This is the left wall of a benchtop machine's welded base; 300 are needed a year. Datum: bench z = 0, machine centre x = y = 0, wall face at x = -390.

- Front panel: 2 mm sheet, sloping 35° from upright, from y = -365, z = 35 to y = -273, z = 166, then level to y = -260. Below z = 35 it drops upright to z = 12 and ends at x = -366. The corner between the two is rounded to 24 mm.
- Deck: top at z = 166, edge at x = -357.5, rear end at y = 365. The wall closes the gap beside it.
- Ledge under the deck: 4 mm thick, welded inside the wall, top at z = 162. An M6 button screw plugs its hole at x = -375, y = -212; the wall's rim needs a 13 mm hole round the screw's head.
- Rear panel: 1.5 mm thick, outer face at y = 365, held by M4 screws at x = -376, z = 30 and 140.
- A column stands outside, with a 12 mm tapped plate inside. Four M8 bolts at y = 214 and 286, z = 42 and 125; two 6 mm dowels at y = 206 and 294, z = 84; a cable duct 62 by 60 at y = 250, z = 84.
- The column brings about 250 N down, and 125 N sideways at z = 566.
- Lower edge at z = 12. Dry indoor use.

The wall closes the base and is clamped between column and tapped plate. The thick plate takes the bolts' threads and the column's bending, so the wall itself can be 2 mm steel S235, laser-cut and bent.

One blank makes the whole side. Its top folds inward as a 32 mm rim that ends 0.5 mm from the deck. The rim's bend stops at y = 357.5, clear of the bend in the rear edge. If the whole rim stopped there, it would leave a slot up to 6 mm wide before the rear panel, through which small screws can drop into the base; so its flat part runs 7.5 mm further, to y = 365, level with the deck's end. From above, only a notch beside the bend stays, which opens 2 mm wide into the base. From the side, this notch is 4 mm high under the rim, and from behind, a slit 2 mm high stays between the rim and the rear panel, whose top is at z = 162; a small screw that is pushed in there can still reach the base. The blank's rear edge folds into a 24 mm lip, which holds two clinch nuts for the rear panel's screws, as 2 mm sheet is too thin for a good M4 thread. The front edge is rolled to 24 mm outside radius, and its top is trimmed to run just under the sloping panel, where it is welded. A trim that only kept to the slope of the panel's underside would drop too low round the corner, where the panel's edge is cut back: at x = -366 the top would lie at z = 31.2 and leave about 4 mm open below the panel, too wide to weld in 2 mm sheet. So the rolled top rises by 4 mm there, to z = 35.2, and follows the panel's edge, the rise falling to nothing at the flat wall. That leaves less than 1 mm for the weld to fill.

The column's holes are clearance holes, 9 mm for the bolts and 6.6 mm for the dowels, so that the reamed plate behind sets the position and not this sheet. The duct has 8 mm corners. Powder coating follows welding, which would burn it.

CAD program (build123d, mm):

```python
"""Left side."""

import math
from functools import cache
from build123d import *

SIDES = (-1, 1)
UP, DOWN, LEFT, RIGHT, FRONT, REAR = (0, 0, 1), (0, 0, -1), (-1, 0, 0), (1, 0, 0), (0, -1, 0), (0, 1, 0)
CLEAR = {3: 3.4, 4: 4.5, 5: 5.5, 6: 6.6, 8: 9}  # clearance holes
CLINCH = {3: (4.2, 6.3, 1.5), 4: (5.4, 7.9, 2), 6: (8.7, 11, 4)}  # clinch nuts: hole, body, its height
COVER_T = 1.5
SHELL_T = 2
BASE_W, BASE_D = 780, 730
SKIRT_Z, KNEE_Z, DECK_Z = 12, 35, 166
SLOPE = 35  # of the control panel, from upright
CORNER_R = 24
CORNER_LIFT = 4  # of the rolled corner's top at its front end, up to the panel's edge
RIM_W = 32  # white rim beside the deck
DECK_FRONT = -260
SIDE_X, FRONT_Y, REAR_Y = BASE_W / 2, -BASE_D / 2, BASE_D / 2
INNER_X = SIDE_X - SHELL_T
BROW_Y = FRONT_Y + (DECK_Z - KNEE_Z) * math.tan(math.radians(SLOPE))
RIM_PLUG = (375, -212)
REAR_SCREWS = [(side * 376, z) for side in SIDES for z in (30, 140)]
COLUMN_Y = 250
COLUMN_BOLTS = [(side * 36, z) for side in SIDES for z in (42, 125)]
COLUMN_DUCT = (62, 60)
COLUMN_DUCT_Z = 84
COLUMN_DOWELS = [(side * 44, COLUMN_DUCT_Z) for side in SIDES]


def span(size, middle=0):
    return middle - size / 2, middle + size / 2


def pegs(points, way, d, length, mode=Mode.ADD):
    with Locations(*[Plane(p, z_dir=way) for p in points]):
        Cylinder(d / 2, length, align=(Align.CENTER, Align.CENTER, Align.MIN), mode=mode)


def holes(points, way, d, depth):
    """Holes from the points along way. One of a thread's size is tapped."""
    pegs(points, way, d, depth, Mode.SUBTRACT)


def clinch_holes(nuts, t):
    """nuts: their thread, their places on the sheet's far face, and the way that their screws go."""
    for thread, points, way in nuts:
        holes(points, -Vector(way), CLINCH[thread][0], t)


def outline(*corners):
    """A polygon; a corner's third number is its radius."""
    with BuildSketch() as sketch:
        Polygon(*[c[:2] for c in corners], align=None)
        for x, y, radius in [c for c in corners if len(c) > 2]:
            fillet(sketch.vertices().sort_by_distance((x, y, 0))[0], radius)
    return sketch.sketch


def rounded(xs, ys, radius):
    return outline((xs[0], ys[0], radius), (xs[1], ys[0], radius), (xs[1], ys[1], radius), (xs[0], ys[1], radius))


def prism(sketch, axis, ends, mode=Mode.ADD):
    """Extrudes a sketch between two places on an axis. The sketch lies in the other two, in the order x, y, z."""
    plane, way = {"x": (Plane.YZ, RIGHT), "y": (Plane.XZ, REAR), "z": (Plane.XY, UP)}[axis]
    extrude(Pos(Vector(way) * min(ends)) * (plane * sketch), amount=max(ends) - min(ends), dir=way, mode=mode)


def window(axis, ends, a, b, radius):
    prism(rounded(a, b, radius), axis, ends, Mode.SUBTRACT)


def bent(t, *skin):
    """Section of bent sheet. skin is its outer face; the metal lies to the left of it."""
    points = [Vector(p) for p in skin]
    normals = [Vector(UP).cross(b - a).normalized() for a, b in zip(points, points[1:])]
    inner = [p + (a + b) * (t / (1 + a.dot(b))) for p, a, b in zip(points, normals[:1] + normals, normals + normals[-1:])]
    corners = lambda line, r: [(p.X, p.Y, r) if 0 < k < len(line) - 1 else (p.X, p.Y) for k, p in enumerate(line)]
    return outline(*corners(points, 2 * t), *corners(inner[::-1], t))


SIDE_NUTS = {side: [(4, [(x, REAR_Y - COVER_T - SHELL_T, z) for x, z in REAR_SCREWS if x * side > 0], FRONT)] for side in SIDES}


@cache
def side_wall():
    t, rear, slope = SHELL_T, REAR_Y - COVER_T, math.radians(SLOPE)
    corner_x, corner_y, wall_top = SIDE_X - CORNER_R, FRONT_Y + CORNER_R, DECK_Z - 2 * t
    under_slope = lambda y: KNEE_Z + (y - FRONT_Y - t / math.cos(slope)) / math.tan(slope)
    rim_ends = (DECK_FRONT + 0.5, rear - 3 * t)
    with BuildPart() as side:
        prism(bent(t, (SIDE_X, corner_y), (SIDE_X, rear), (corner_x, rear)), "z", (SKIRT_Z, wall_top - t))
        slant = outline((corner_y, under_slope(corner_y)), (BROW_Y + t, under_slope(BROW_Y + t) - 1), (BROW_Y + t, DECK_Z), (corner_y, DECK_Z))
        prism(slant, "x", (INNER_X, SIDE_X), Mode.SUBTRACT)
        under_brow = outline((BROW_Y - t, under_slope(BROW_Y - t) - 1), (BROW_Y + t, DECK_Z - t - 0.3), (rim_ends[0] - t, DECK_Z - t - 0.3),
                             (rim_ends[0] - t, wall_top - 2 * t), (BROW_Y - t, wall_top - 2 * t))
        prism(under_brow, "x", (INNER_X, SIDE_X))
        prism(bent(t, (SIDE_X, wall_top - 2 * t), (SIDE_X, DECK_Z), (SIDE_X - RIM_W, DECK_Z)), "y", rim_ends)
        rim_flat = outline((SIDE_X - RIM_W, DECK_Z - t), (SIDE_X - 2 * t, DECK_Z - t), (SIDE_X - 2 * t, DECK_Z), (SIDE_X - RIM_W, DECK_Z))
        prism(rim_flat, "y", (rim_ends[1], REAR_Y))  # beyond its bend, the rim runs on flat over the rear panel
        with BuildSketch(Plane.XY.offset(SKIRT_Z)):  # rolled front corner
            with Locations((corner_x, corner_y)):
                Circle(CORNER_R)
                Circle(CORNER_R - t, mode=Mode.SUBTRACT)
                Rectangle(CORNER_R, CORNER_R, align=(Align.MIN, Align.MAX), mode=Mode.INTERSECT)
        extrude(amount=under_slope(corner_y) - SKIRT_Z)
        trim = []  # its top edge runs just under the panel's edge, which is cut back round the corner, and is square to the sheet
        for angle in map(math.radians, range(-10, 101, 10)):
            low = under_slope(corner_y - CORNER_R * math.cos(angle)) - 0.3 + CORNER_LIFT * math.cos(angle) ** 2
            ray = Plane((corner_x, corner_y, 0), (math.sin(angle), -math.cos(angle), 0), (-math.cos(angle), -math.sin(angle), 0))
            trim.append(Wire.make_polygon([ray.from_local_coords(p) for p in ((CORNER_R - 2 * t, low), (CORNER_R + t, low), (CORNER_R + t, 100), (CORNER_R - 2 * t, 100))]))
        add(Solid.make_loft(trim).intersect(Solid.make_box(50, 50, 200, Plane((corner_x - 10, corner_y - 50, 0)))), mode=Mode.SUBTRACT)
        holes([(*RIM_PLUG, DECK_Z)], DOWN, 13, t)
        clinch_holes(SIDE_NUTS[1], t)
        holes([(SIDE_X, COLUMN_Y + y, z) for y, z in COLUMN_BOLTS], LEFT, CLEAR[8], t)
        holes([(SIDE_X, COLUMN_Y + y, z) for y, z in COLUMN_DOWELS], LEFT, CLEAR[6], t)
        window("x", (INNER_X, SIDE_X), span(COLUMN_DUCT[0], COLUMN_Y), span(COLUMN_DUCT[1], COLUMN_DUCT_Z), 8)
    return side.part


with BuildPart() as side:
    add(mirror(side_wall(), Plane.YZ, mode=Mode.PRIVATE))

result = side.part
```
